This is the one length of a cable trough's rear wall where the cables enter.

Datum: the beam's top is z = 0, the wall's outer face y = 0, the length's middle x = 0. Neighbouring lengths meet it at x = ±480.
- Energy chain: 100 mm wide, from y −5 to −105. Up to x = −240 two runs lie on each other, 120 mm high together, and need a floor. There the lower one ends in an anchor, which two M8 screws at x −310 and −275, y −55, hold to the beam. Beyond it only the upper run passes, at z 63, on the slide strip.
- Wall brackets outside: M6 screws at x ±470, z 65 and 95, reaching to y = −3. Nothing may touch the chain.
- Plastic slide strip inside: HDPE, 20 mm thick, from x −238 to 718 and z 48 to 63, with M6 screws at x −120, 120 and 360, z 55.5. It must be free to expand.
- Six cables and an air hose, up to 20 mm thick, cross the wall at z 31, spaced 30 mm, with a rubber edge protector.

Coolant must drain. 40 a year.

Floor and wall come from one strip of 3 mm DC01, laser-cut and folded once with a 2 mm inner radius, then painted. The wall's inner face then stands 2 mm from the chain.

The wall is 125 mm high, 2 mm more than the chain's two runs on their 3 mm floor. The foot reaches 48 mm in under the chain and stops short of the middle, so coolant runs off it onto the beam, and away through the 2 mm gaps between the lengths. The piece is 958 mm long, 1 mm short of the joint line at each end.

The bracket holes are tapped M6 in the sheet, so the screws end flush inside. The strip's holes are 7.5 mm, which gives the plastic 0.75 mm of movement each way; a fourth one stays empty. At x −120 that is too little: this screw stands 360 mm from the strip's middle, where HDPE outgrows steel by about 0.06 mm per kelvin, so 12 K use it up and 20 K ask 1.2 mm. This hole is therefore a slot 7.5 mm high and 10 mm long, which gives 2 mm each way. The strip's last screw, at x 600, stands as far from the middle and needs the same slot in the next length; I ask it of that length's designer.

The cable window is 220 × 26 mm, from z 18 to 44, with 10 mm corners. It takes the whole row and leaves about 15 mm of steel between its corners and the strip's nearest holes.

The model, in FreeCAD:

```python
"""Feed trough."""

import math

import FreeCAD as App
import Part
from FreeCAD import Vector

FEED_WINDOW = (220, 18, 44)
TROUGH_LENGTH = 960
TROUGH_HIGH = 125
TROUGH_FOOT = 48
TROUGH_SHEET = 3
TROUGH_BEND = 2
BRACKET_HOLES = [(x, z) for x in (-10, 10) for z in (65, 95)]  # M6 at 3 N m; the screws end flush in the wall, so that the chain slides past
GLIDE = (20, 15)
GLIDE_PITCH = 240
GLIDE_HOLE = 7.5
GLIDE_SLOT = (-120, 10)  # place and length of the hole that is 360 from the strip's middle; the plastic moves 2 mm each way in it
CHAIN_HIGH = 60
GLIDE_Z = TROUGH_SHEET + CHAIN_HIGH - GLIDE[1] / 2
FRONT = Vector(0, -1, 0)


def disc(d, x, z):
    """A cylinder through the wall."""
    return Part.makeCylinder(d / 2, TROUGH_SHEET, Vector(x, 0, z), FRONT)


def angle(foot, high, sheet, r, x0, x1):
    """The foot lies on z = 0 and points to -y; the wall's outer face stands on y = 0."""
    outer = r + sheet
    k = math.sqrt(0.5)

    def point(y, z):
        return Vector(x0, y, z)

    section = [
        Part.LineSegment(point(-foot, 0), point(-outer, 0)),
        Part.Arc(point(-outer, 0), point(-outer + outer * k, outer - outer * k), point(0, outer)),
        Part.LineSegment(point(0, outer), point(0, high)),
        Part.LineSegment(point(0, high), point(-sheet, high)),
        Part.LineSegment(point(-sheet, high), point(-sheet, outer)),
        Part.Arc(point(-sheet, outer), point(-outer + r * k, outer - r * k), point(-outer, sheet)),
        Part.LineSegment(point(-outer, sheet), point(-foot, sheet)),
        Part.LineSegment(point(-foot, sheet), point(-foot, 0)),
    ]
    wire = Part.Wire([s.toShape() for s in section])
    return Part.Face(wire).extrude(Vector(x1 - x0, 0, 0))


def glide_slot():
    """The long hole for the slide strip's first screw."""
    x, long = GLIDE_SLOT
    r = GLIDE_HOLE / 2
    x0, x1 = x - long / 2 + r, x + long / 2 - r
    low, high = GLIDE_Z - r, GLIDE_Z + r
    slot = [
        Part.LineSegment(Vector(x0, 0, low), Vector(x1, 0, low)),
        Part.Arc(Vector(x1, 0, low), Vector(x1 + r, 0, GLIDE_Z), Vector(x1, 0, high)),
        Part.LineSegment(Vector(x1, 0, high), Vector(x0, 0, high)),
        Part.Arc(Vector(x0, 0, high), Vector(x0 - r, 0, GLIDE_Z), Vector(x0, 0, low)),
    ]
    wire = Part.Wire([s.toShape() for s in slot])
    return Part.Face(wire).extrude(FRONT * TROUGH_SHEET)


def trough(length, brackets=()):
    """One side of the trough. It is screwed to a bracket at each end, and to any others so far from its ends."""
    screws = [(side * (length / 2 - at + x), z) for side in (-1, 1) for at in (0, *brackets) for x, z in BRACKET_HOLES if x < at]
    glides = [GLIDE_PITCH / 2 + k * GLIDE_PITCH - length / 2 for k in range(round(length / GLIDE_PITCH))]
    side = angle(TROUGH_FOOT, TROUGH_HIGH, TROUGH_SHEET, TROUGH_BEND, 1 - length / 2, length / 2 - 1)
    holes = [disc(6, x, z) for x, z in screws]
    holes += [disc(GLIDE_HOLE, x, GLIDE_Z) for x in glides if x != GLIDE_SLOT[0]]
    holes.append(glide_slot())
    return side.cut(holes)


def feed_window():
    length, low, high = FEED_WINDOW
    window = Part.makeBox(length, TROUGH_SHEET, high - low, Vector(-length / 2, -TROUGH_SHEET, low))
    return window.makeFillet(10, [e for e in window.Edges if e.BoundBox.YLength > TROUGH_SHEET / 2])


result = trough(TROUGH_LENGTH).cut(feed_window())
Part.show(result)
```
